Inside a painted grill bowl, 0.5 kg of burning charcoal at about 600 °C has to be held clear of the wall and fed with air from below, and the holder must lift out for cleaning. It stands on three upright plates 120° apart, each 36 mm wide and 1.5 mm thick, with inner faces 107.4 mm from the axis; their top edges are the datum. The bowl's inside is a sphere of 151.2 mm radius, centred 88 mm above the datum, and at least 5 mm of air must remain. The way out above is 282 mm across. Ash must fall within 84 mm of the axis, and the fire must stay level when the coals are raked into one half. The vent that feeds it has 495 mm² of opening. Yearly need: 20,000.

Paint would not last long at 600 °C, so I leave the pan bare and draw it from 0.5 mm stainless 430, which resists scale. It is 267 mm across the rim and about 48 mm deep, holds some 2.1 litres, and passes the 282 mm opening.

A flat ledge rests on the three plates. Inside it the floor drops 6 mm into a well, which lies between the plates and so centres the pan, with about 0.5 mm of play before the bend at the well's top meets their edges. The air gap is smallest at the ledge's outer corner: about 6.5 mm, or 5.8 mm with the pan pushed over by 1 mm between two plates.

The ends of the plates put the tipping line 69 mm from the axis. Coals raked into one half have their centre about 0.424 × 120 = 51 mm out, so the pan stays down.

The floor has 37 holes of 8 mm, 1,860 mm² in all, nearly four times the vent, so the vent keeps control. The outermost end 70 mm from the axis. The rim turns out and down into a 5 mm lip for stiffness.

CAD program (CadQuery, mm):

```python
"""Fire pan."""

import math

import cadquery as cq

PAN_R, PAN_WALL_R, PAN_H = 133, 126, 42
PAN_T = 0.5
PAN_BEND = 2
PAN_LIP = 5
LEDGE_R, WELL_R, WELL_H, WELL_SLOPE = 115.5, 105.5, 6, 2
AIR_D, AIR_PITCH, AIR_RINGS = 8, 22, 3  # ash must fall within 84 mm of the axis


def band(corners, radii, thickness):
    """The section of a sheet that has this line, rounded at its corners, as one face."""
    points = [cq.Vector(x, y) for x, y in corners]
    ways = [(b - a).normalized() for a, b in zip(points, points[1:])]
    normals = [cq.Vector(-w.y, w.x) for w in ways]

    # each bend is an arc through three points, each with its normal into the sheet
    path = [(points[0], normals[0])]
    for i, r in enumerate(radii):
        corner, u, v = points[i + 1], ways[i], ways[i + 1]
        reach = r * math.tan(u.getAngle(v) / 2)
        to_centre = r if u.cross(v).z > 0 else -r
        middle = (normals[i] + normals[i + 1]).normalized()
        start, end = corner - u * reach, corner + v * reach
        centre = start + normals[i] * to_centre
        path += [(start, normals[i]), (centre - middle * to_centre, middle), (end, normals[i + 1])]
    path.append((points[-1], normals[-1]))

    outer = [p for p, n in path]
    inner = [p + n * thickness for p, n in path]
    section = cq.Workplane("XZ").moveTo(inner[0].x, inner[0].y)
    for face in (outer, inner[::-1]):
        section = section.lineTo(face[0].x, face[0].y)
        for i in range(1, len(face) - 1, 3):
            start, middle, end = face[i : i + 3]
            section = section.lineTo(start.x, start.y).threePointArc((middle.x, middle.y), (end.x, end.y))
        section = section.lineTo(face[-1].x, face[-1].y)
    return section.close()


# The outer face: floor, well, ledge, wall, rim and lip.
corners = [(0, -WELL_H), (WELL_R - WELL_SLOPE, -WELL_H), (WELL_R, 0), (LEDGE_R, 0), (PAN_WALL_R, PAN_H), (PAN_R, PAN_H), (PAN_R, PAN_H - PAN_LIP)]
radii = [PAN_BEND + PAN_T, PAN_BEND, PAN_BEND + PAN_T, PAN_BEND, PAN_BEND]

pan = band(corners, radii, PAN_T).revolve(360, (0, 0, 0), (0, 1, 0))

for k in range(AIR_RINGS + 1):
    punches = (
        cq.Workplane("XY", origin=(0, 0, -WELL_H))
        .polarArray(k * AIR_PITCH, 0, 360, 6 * k or 1)
        .circle(AIR_D / 2)
        .extrude(6, both=True)
    )
    pan = pan.cut(punches)

result = pan
```
